- Carries one scrubbing brush and drives it from a gearmotor above: 350 rpm, 7 N m peak, up to 152 N upward from the floor.
- Heights are from the underside of the lower bearing, up positive.
- Two 6201 bearings, 12 mm bore, fill 0 to +20. The shaft must locate them endwise.
- Above them is a space 27 mm across and 3.5 mm high.
- The gearmotor's hollow shaft, 12 mm with a 4 mm keyway, spans +25 to +52.
- A 17 × 26 × 7 shaft seal sits from −9 to −2, in a housing whose lip has a 19.8 mm bore.
- The brush hub, 12 mm bore with a 4 mm keyway, spans −28 to −12. It is held from below by an M5 screw and must come off.
- Dirty water and detergent reach everything below the seal.
- 8,000 a year.

Water and grit at the seal call for a shaft that resists rust and can be hardened, so this is 420 stainless, turned from both ends.

A 17 mm collar does three jobs. Its top face carries the brush's upward load into the bearings, its side is the seal's running land, and its foot is the shoulder for the hub. The land is induction hardened and ground with the bearing seats. A 20 degree lead-in lets the seal slide on without cutting its lip.

A clip groove at +20 keeps the bearings against the collar. Its 9 mm core is the weakest round section in the drive: 7 N m gives 16 × 7,000/(π × 9³) = 49 MPa in shear.

Two milled keyways, 14 and 16 mm long, take 4 × 4 keys. The foot ends 0.3 mm short of the hub's underside, so the M5 screw clamps the hub and not the shaft.

The part in CadQuery (millimetres):

```python
"""Spindle. z runs up from the floor; the brief's datum, the underside of the lower bearing, is at z = 77."""

import math
import cadquery as cq

PITCH = 0.8  # M5, ISO 261, coarse
BEARING_Z, SEAL_Z, SPINDLE_Z = 77, 68, (49.3, 125)
SEAL = (17, 26, 7)
SEAL_LIP = 2
KEYS = [(50.5, 64.5), (105, 121)]  # DIN 6885 A 4 x 4


def tan(degrees):
    return math.tan(math.radians(degrees))


def tapped_bore(at, d, depth):
    """A tapped hole going up from a point, with the drill's point."""
    r, core, deep = d / 2, round(d - PITCH, 1) / 2, depth - 2 * PITCH
    points = [(0, 0), (r, 0), (r, deep), (core, deep), (core, depth), (0, depth + core * tan(31))]
    return cq.Workplane("XZ", origin=at).polyline(points).close().revolve(360, (0, 0), (0, 1))


HOUSING_Z = SEAL_Z - SEAL_LIP
SPINDLE_COLLAR, CLIP_Z, HUB_SEAT, SEAL_LEAD = (HOUSING_Z - 1, BEARING_Z), BEARING_Z + 20, 11.96, 1 / tan(20)


def keyway(z0, z1, x0, x1):
    return cq.Workplane("YZ", origin=(x0, 0, (z0 + z1) / 2)).slot2D(z1 - z0, 4, 90).extrude(x1 - x0)


def make_spindle():
    (foot, top), (c0, c1), land = SPINDLE_Z, SPINDLE_COLLAR, SEAL[0] / 2
    # 12 k6 for 6201 bearings, a land with a 20 degree lead-in for the seal (DIN 3760), groove for DIN 6799 9
    spindle = (
        cq.Workplane("XZ")
        .polyline([
            (0, foot), (HUB_SEAT / 2 - 0.5, foot), (HUB_SEAT / 2, foot + 0.5), (HUB_SEAT / 2, c0),
            (land - 1, c0), (land, c0 + SEAL_LEAD), (land, c1), (6, c1),
            (6, CLIP_Z), (4.5, CLIP_Z), (4.5, CLIP_Z + 1.15), (6, CLIP_Z + 1.15),
            (6, top - 0.5), (5.5, top), (0, top),
        ])
        .close()
        .revolve(360, (0, 0), (0, 1))
    )
    for z0, z1 in KEYS:
        spindle = spindle.cut(keyway(z0, z1, 3.5, 7))
    return spindle.cut(tapped_bore((0, 0, foot), 5, 15))


result = make_spindle()
```
